A 250 A changeover switch needs a supply terminal for its right pole's front row. Turned half round the vertical, the same part serves the left pole's rear row. Sizes are forward of and below the shaft's axis.
- Busbar from below: 25 mm wide, centred 29 mm forward. M10 bolt parallel to the shaft, 67.5 mm down, 12.5 mm from the bar's end, 25 N m. The lug stands 4 mm outward of the pole's middle plane.
- Blade ribs close on it 30 to 38 mm from the shaft, 45 degrees down. They are 2.4 mm apart before entry and 3.0 mm after.
- Open blades lie level, with edges 9.1 mm down; keep 8 mm of air.
- Housing: underside 44 mm down. Its corner pillar, 37 to 44 mm forward and from 27.5 mm down, must keep its thickness. A solid block round a stud reaches 16 mm forward, from 28.5 mm down. The stud's 12.3 mm collar is centred 33 mm down.
- 40,000 a year.

Silvered 3 mm copper, stamped 25 mm wide, gives 250 / 75 = 3.3 A/mm² and fills the 3.0 mm between the closed ribs. The upper edge lies 17.5 mm below the shaft, over 8 mm from the open blades. It is bevelled at 12 degrees to 1.6 mm, so it slips into the 2.4 mm gap before it spreads the blades.

A straight-sided bar would cut the corner pillar down to 2.5 mm. I notch the bar round the pillar instead, which leaves 20.5 x 3 = 61.5 mm² of copper, or 4.1 A/mm² over a short length.

An ear on the opposite edge sits in the block round the stud. Notch and ear hold the terminal against the bolt's torque: 25 N m over about 26 mm is just under 1 kN on each. The ear stops 10 mm from the shaft's line, clear of the collar.

The joggle starts 0.5 mm below the housing and ends at 54.6 mm, just short of the busbar's end at 55 mm.

The part in FreeCAD (millimetres):

```python
"""Right-hand terminal, lying flat: X is forward, Y up and Z outward along the shaft, whose axis passes through the origin."""

import FreeCAD as App
import Part
from FreeCAD import Vector
from math import radians, sin, tan

BAR_W, BAR_T, BAR_HOLE, BAR_EDGE = 25, 3, 11, 12.5
TOP, BOTTOM, ROWS = 82, 80, 58  # tips above and below the shaft; spacing of the lower rows
JOGGLE, JOGGLE_AT, JOGGLE_ANGLE, JOGGLE_R = 4, 44.5, 30, 4.5
ENTRY = 17.5  # the level edge that enters between the blades; its outer end is the arcing horn
NOSE, BEVEL = 1.6, 12  # its thickness and lead-in
HORN_BACK, NOTCH_END = 28, 43.5  # faces that bear on the housing's corners against the lug's torque
EAR, EAR_FROM, EAR_TO = 10, 31.5, 38.5  # of a lower terminal, which takes the other half of that couple
CASE = 44
ROOM = 37


def outline(corners):
    """A face through corners (x, y, radius)."""
    points = [Vector(x, y, 0) for x, y, r in corners]
    arcs, ends = [], []
    for i, (x, y, r) in enumerate(corners):
        p = points[i]
        if not r:
            arcs.append(None)
            ends.append((p, p))
            continue
        back = (points[i - 1] - p).normalize()
        ahead = (points[(i + 1) % len(points)] - p).normalize()
        half = back.getAngle(ahead) / 2
        start = p + back * (r / tan(half))
        end = p + ahead * (r / tan(half))
        middle = p + (back + ahead).normalize() * (r / sin(half) - r)
        arcs.append(Part.Arc(start, middle, end).toShape())
        ends.append((start, end))
    edges = []
    for i, arc in enumerate(arcs):
        edges.append(Part.LineSegment(ends[i - 1][1], ends[i][0]).toShape())
        if arc:
            edges.append(arc)
    return Part.Face(Part.Wire(edges))


ROW_IN, ROW_OUT = (ROWS - BAR_W) / 2, (ROWS + BAR_W) / 2
LOWER = [(ROW_IN, -BOTTOM, 1.5), (ROW_OUT, -BOTTOM, 1.5),
         *[(x, -y, 1.5) for x, y in ((ROW_OUT, NOTCH_END), (ROOM, NOTCH_END), (ROOM, HORN_BACK), (ROW_OUT, HORN_BACK))],
         (ROW_OUT, -ENTRY, 2), (ROW_IN, -ENTRY, 3),
         *[(x, -y, 1.5) for x, y in ((ROW_IN, EAR_FROM), (EAR, EAR_FROM), (EAR, EAR_TO), (ROW_IN, EAR_TO))]]
JOGGLE_FROM = JOGGLE_AT + (JOGGLE_R + BAR_T / 2) * tan(radians(JOGGLE_ANGLE / 2))
knee = JOGGLE_FROM + JOGGLE / tan(radians(JOGGLE_ANGLE))

# Flat shape, tall enough to hold the joggle
height = BAR_T + JOGGLE
bar = outline(LOWER).extrude(Vector(0, 0, 2 * height))
bar.translate(Vector(0, 0, -height))
bar = bar.cut(Part.makeCylinder(BAR_HOLE / 2, 2 * height, Vector(ROWS / 2, BAR_EDGE - BOTTOM, -height)))

# Sheet bent along the joggle, its side view drawn as (y, z, radius)
t = BAR_T / 2
miter = t * tan(radians(JOGGLE_ANGLE / 2))
side = [(0, t, 0),
        (-JOGGLE_FROM + miter, t, JOGGLE_R),
        (-knee + miter, JOGGLE + t, JOGGLE_R + BAR_T),
        (-2 * TOP, JOGGLE + t, 0),
        (-2 * TOP, JOGGLE - t, 0),
        (-knee - miter, JOGGLE - t, JOGGLE_R),
        (-JOGGLE_FROM - miter, -t, JOGGLE_R + BAR_T),
        (0, -t, 0)]
strip = outline(side).extrude(Vector(0, 0, CASE))
strip.Placement = App.Placement(Vector(0, 0, 0), App.Rotation(Vector(1, 1, 1), 120))  # XY to YZ
bar = bar.common(strip)

# Lead-in on both faces of the entering edge
bevel = Part.Face(Part.makePolygon([
    Vector(0, -ENTRY, NOSE / 2),
    Vector(0, -ENTRY - BAR_T / tan(radians(BEVEL)), NOSE / 2 + BAR_T),
    Vector(0, -ENTRY, NOSE / 2 + BAR_T),
    Vector(0, -ENTRY, NOSE / 2),
])).extrude(Vector(CASE, 0, 0))
bar = bar.cut(bevel).cut(bevel.mirror(Vector(0, 0, 0), Vector(0, 0, 1)))

result = bar.removeSplitter()
Part.show(result)
```
